One of three small servo motors on a robot's forearm drives the farthest of three gears that sit one behind the other on a common axis. Design the gear on its shaft.

Distances count from the motor's mounting face:
- Shaft 19 mm across, 40 mm long, with a 6 mm key that stands 3 mm above it.
- The driven wheel has module 1.5 and 52 teeth, and lies from 60 to 72 mm. Centre distance 72 mm.
- Two more wheels with the same teeth, 81 mm across on that same axis, lie between the motor and the driven wheel. They turn at other speeds.
- The motor must come out to the rear with its gear on, through a bore of 70 mm.
- Peak torque 7.2 N m, up to 6000 rpm, in an oil bath.
- Backlash 0.15 mm in the mesh.

Yearly need: 200.

The centre distance asks for 44 teeth of module 1.5. Their tip diameter is 69 mm, which just passes the 70 mm bore when the motor is pulled. On the way out they overlap the two nearer wheels by 34.5 + 40.5 − 72 = 3 mm, and slide through the gaps between those wheels' teeth. So the wheels are first turned until their gaps line up.

The driven wheel lies 20 mm beyond the shaft's end, so the gear is a long sleeve: 66 mm in all, with teeth on the last 14 mm only. Teeth along the whole length would mesh with the two nearer wheels. A plain hub of 34 mm passes them with 72 − 17 − 40.5 = 14.5 mm to spare.

The bore grips 33 mm of the shaft, which steadies the overhung teeth. The key takes the torque, and an M6 set screw at 90° to it stops the gear from creeping. The hub keeps 4.3 mm of steel over the keyway.

Tooth force is only 7.2 / 0.033 = 218 N, but the speed is high: π × 0.066 × 100 = 20.7 m/s at the pitch circle. So I use 16MnCr5, hobbed and case-hardened, with the bore ground afterwards for true running. Hardening also warps the teeth, so a gear shop then grinds their flanks to DIN 6, running true to the bore.

The part in CadQuery (millimetres):

```python
"""Roll pinion. Level 0 is its toothed end, 73 mm from the motor's mounting face; levels count back toward the motor."""

import math
import cadquery as cq

LEAD_IN = 0.5


def sin(degrees):
    return math.sin(math.radians(degrees))


def cos(degrees):
    return math.cos(math.radians(degrees))


def polar(radius, angle):
    return radius * cos(angle), radius * sin(angle)


shaft, key = 19, 6
ROOT_MODULE = 1.5
MOTOR_BACKLASH = 0.05  # of each gear, in modules; the motors' pinions and their wheels, which pilots centre, have more
ROOT_TEETH = 44
ROOT_GEAR_X, ROOT_GEAR_W = 52, 12


def flank(teeth, radius, module, backlash):
    """Half the angle that an involute tooth of 20 degrees takes at this radius."""
    involute = lambda angle: math.tan(angle) - angle
    base = module * teeth / 2 * cos(20)
    return math.degrees((math.pi / 2 - backlash) / teeth + involute(math.radians(20)) - involute(math.acos(min(base / radius, 1))))


def gear_sketch(module, teeth, backlash):
    """Spur teeth, the first on +x."""
    pitch_r = module * teeth / 2
    root, tip = pitch_r - 1.25 * module, pitch_r + module
    low = max(pitch_r * cos(20), root + 0.35 * module)
    radii, step = (low, (low + tip) / 2, tip), 360 / teeth
    foot = min(flank(teeth, low, module, backlash) + math.degrees(0.25 * module / root), 0.46 * step)
    sketch = cq.Workplane("XY").moveTo(*polar(root, -foot))
    for middle in (step * k for k in range(teeth)):
        rise, fall = ([polar(r, middle + side * flank(teeth, r, module, backlash)) for r in radii] for side in (-1, 1))
        sketch = (
            sketch.lineTo(*rise[0])
            .threePointArc(rise[1], rise[2])
            .lineTo(*fall[2])
            .threePointArc(fall[1], fall[0])
            .lineTo(*polar(root, middle + foot))
            .lineTo(*polar(root, middle + step - foot))
        )
    return sketch.close()


ROOT_PINION_END = -1
width = ROOT_GEAR_W + 2
hub = 34
length = ROOT_GEAR_X + ROOT_GEAR_W + 1 - ROOT_PINION_END
key_reach = shaft / 2 + 3
r = shaft / 2

teeth = gear_sketch(ROOT_MODULE, ROOT_TEETH, MOTOR_BACKLASH).extrude(width)
body = cq.Workplane("XY").circle(hub / 2).extrude(length).faces(">Z").edges().chamfer(1)

bore = (
    cq.Workplane("XZ")
    .polyline([(0, 0), (r + LEAD_IN, 0), (r, LEAD_IN), (r, length - LEAD_IN), (r + LEAD_IN, length), (0, length)])
    .close()
    .revolve(360, (0, 0), (0, 1))
)
keyway = cq.Workplane("XY").box(key_reach + 0.2, key, length, centered=(False, True, False))

pinion_tap = (
    cq.Workplane("XZ", origin=(0, hub / 2, length - min(12, (length - width) / 2)))
    .circle(6 / 2)
    .extrude(hub / 2 - (shaft / 2 - 2))
)

result = teeth.union(body).cut(bore).cut(keyway).cut(pinion_tap)
```
